Three small motors in a floor robot, two for wheels and one for the brush, need the same first gear, 180,000 a year in all. It goes on a knurled 2.3 mm shaft that ends 12 mm from the motor's face, and drives nylon gears of module 0.6 and 20 degrees, cut with a profile shift of -0.3: one of 48 teeth at 18 mm centres, lying 2.7 to 6.7 mm from the motor's face, or one of 56 teeth at 20.4 mm centres, lying 8.75 to 12.25 mm from it. The motors turn at 7,900 rpm and give up to 0.0275 N m, in grease inside a closed case.

Both centre distances leave 12 teeth for the pinion. At 20 degrees, 12 teeth are undercut unless they are shifted out by (17 - 12)/17 = 0.29 module, so I shift them by 0.3, which also matches the gears' -0.3.

Acetal runs well against nylon, and the teeth come straight out of the mould. The worst tooth load is 0.0275/0.0036 = 7.6 N at the pitch circle. Near the tip it is 0.0275/0.0043 = 6.4 N, 1.32 mm above a root 0.93 mm thick. Over the 3.2 mm of shared width in the brush drive that bends the tooth with 6 x 6.4 x 1.32/(3.2 x 0.93²) = 18 MPa, under a third of acetal's yield strength of about 65 MPa.

The pinion is 6 mm long, so one piece serves both drives by being pressed on to a different depth. Its bore is 2.24 mm, with a lead-in at one end; the knurl cuts into it and carries the torque. Some 1.9 mm of plastic remains between bore and tooth root. Each tooth is thinned by 0.075 mm for backlash.

CAD program (FreeCAD, mm):

```python
"""Motor pinion.

z = 0 is the end with the lead-in, which faces the motor. It stands 2.5 mm from the motor's face in the wheel drives, and 5.95 mm in the brush drive."""

import FreeCAD as App
import Part
from FreeCAD import Vector
from math import acos, cos, degrees, radians, sin, tan

FINE = 0.6
SHIFT = 0.3
BACKLASH = 0.25
PINION_N = 12
MOTOR_SHAFT = 2.3


def polar(r, degrees):
    return Vector(r * cos(radians(degrees)), r * sin(radians(degrees)), 0)


def seat(d, mouth, floor):
    """A straight bore with a lead-in."""
    step = 0.3 if floor > mouth else -0.3
    profile = [(0, mouth), (d / 2 + 0.3, mouth), (d / 2, mouth + step), (d / 2, floor), (0, floor), (0, mouth)]
    wire = Part.makePolygon([Vector(r, 0, z) for r, z in profile])
    return Part.Face(wire).revolve(Vector(0, 0, 0), Vector(0, 0, 1), 360)


def gear_outline(module, teeth, shift):
    """Involute teeth of 20 degrees; the first points along +x."""
    pitch, angle = module * teeth / 2, radians(20)
    base, root, tip = pitch * cos(angle), pitch + module * (shift - 1.25), pitch + module * (shift + 1)

    def half(r):
        roll = acos(min(base / r, 1))
        return 90 / teeth + degrees((2 * shift * tan(angle) - BACKLASH / 2) / teeth + tan(angle) - angle - tan(roll) + roll)

    low = max(base, root)
    flank = (low, (low + tip) / 2, tip)
    edges = []
    for at in (360 * k / teeth for k in range(teeth)):
        rising = [polar(r, at - half(r)) for r in flank]
        falling = [polar(r, at + half(r)) for r in reversed(flank)]
        foot = polar(root, at + half(low))
        if root < low:
            edges.append(Part.LineSegment(polar(root, at - half(low)), rising[0]).toShape())
        edges.append(Part.Arc(*rising).toShape())
        edges.append(Part.LineSegment(rising[-1], falling[0]).toShape())
        edges.append(Part.Arc(*falling).toShape())
        if root < low:
            edges.append(Part.LineSegment(falling[-1], foot).toShape())
        edges.append(Part.LineSegment(foot, polar(root, at + 360 / teeth - half(low))).toShape())
    return Part.Face(Part.Wire(edges))


def make_motor_pinion():
    pinion = gear_outline(FINE, PINION_N, SHIFT).extrude(Vector(0, 0, 6))
    return pinion.cut(seat(MOTOR_SHAFT - 0.06, 0, 6))  # the shaft's knurl cuts into it


result = make_motor_pinion()
Part.show(result)
```
